To charge, a warehouse robot backs onto a dock whose two sprung contacts carry 48 V and 20 A, and this part holds the robot's two contact plates on its painted steel rear wall and keeps them apart from it and from each other. From the midpoint between the contacts, the plates are centred at ±30 mm, measure 44 × 30 × 5 mm with 5 mm corners, and each is bolted to a 12 mm round conductor that leads back through a 24 mm hole in the wall and has a 16 mm collar there, which catches behind this part and keeps the plate in; the wall has M4 threads at ±65 mm, a bumper starts 38 mm below and an antenna 38 mm above. Contacts press and wipe at every docking, a flat metal object leaning on the wall mustn't bridge the plates, and 100 are needed a year.

The part must insulate, take repeated knocks and stay stiff if a contact runs warm. I mill it from phenolic laminate, which doesn't soften with heat as common plastics do, and at 100 a year needs no mould.

The block is 150 × 44 × 14 mm with 8 mm corners. Two pockets, 0.4 mm larger than the plates, are 7 mm deep, so each plate lies 2 mm below the face and a flat object leaning on the block can't touch both. 15.6 mm of laminate stands between the pockets, and 6.8 mm above and below them.

Under each plate 7 mm remains to take the push of the contact. A 12.2 mm hole through it passes the conductor, whose 16 mm collar then stands in the middle of the wall's 24 mm hole, 4 mm from the steel all round. Two 4.5 mm holes at ±65 mm take the M4 screws, outside the pockets, so the block can be fixed before the plates go in.

The model, in build123d:

```python
"""Charge block, lying on its back: the origin is on the wall's face midway between the contacts, y is up and z points away from the wall."""

from functools import cache
from build123d import *

SIDES = (-1, 1)
HANGING = (Align.CENTER, Align.CENTER, Align.MAX)
CLEAR = {3: 3.4, 4: 4.5, 5: 5.5, 6: 6.6, 8: 9.0, 12: 13.0}
CHARGE_BLOCK = (150, 44, 14)
CHARGE_X = 30
CONTACT = (44, 30, 5)
CONTACT_R = 5
CONTACT_SUNK = 7
CHARGE_SCREW_X = 65
CHARGE_POST_D = 12


def level(z):
    return Plane.XY.offset(z)


def holes(plane, points, d, depth):
    with Locations(plane), Locations(*points):
        Cylinder(d / 2, depth, align=HANGING, mode=Mode.SUBTRACT)


def rounded(w, l, r, z=0, at=(0, 0)):
    with BuildSketch(level(z)) as sketch:
        with Locations(at):
            RectangleRounded(w, l, r)
    return sketch.sketch


CONTACT_POCKET = (CONTACT[0] + 0.4, CONTACT[1] + 0.4)
CONTACT_AT = [(s * CHARGE_X, 0) for s in SIDES]


@cache
def make_charge_block():
    with BuildPart() as part:
        extrude(rounded(*CHARGE_BLOCK[:2], 8), CHARGE_BLOCK[2])
        top = level(CHARGE_BLOCK[2])
        for place in CONTACT_AT:
            extrude(rounded(*CONTACT_POCKET, CONTACT_R, CHARGE_BLOCK[2], place), -CONTACT_SUNK, mode=Mode.SUBTRACT)
        holes(top, CONTACT_AT, CHARGE_POST_D + 0.2, CHARGE_BLOCK[2])
        holes(top, [(s * CHARGE_SCREW_X, 0) for s in SIDES], CLEAR[4], CHARGE_BLOCK[2])
    return part.part


result = make_charge_block()
```
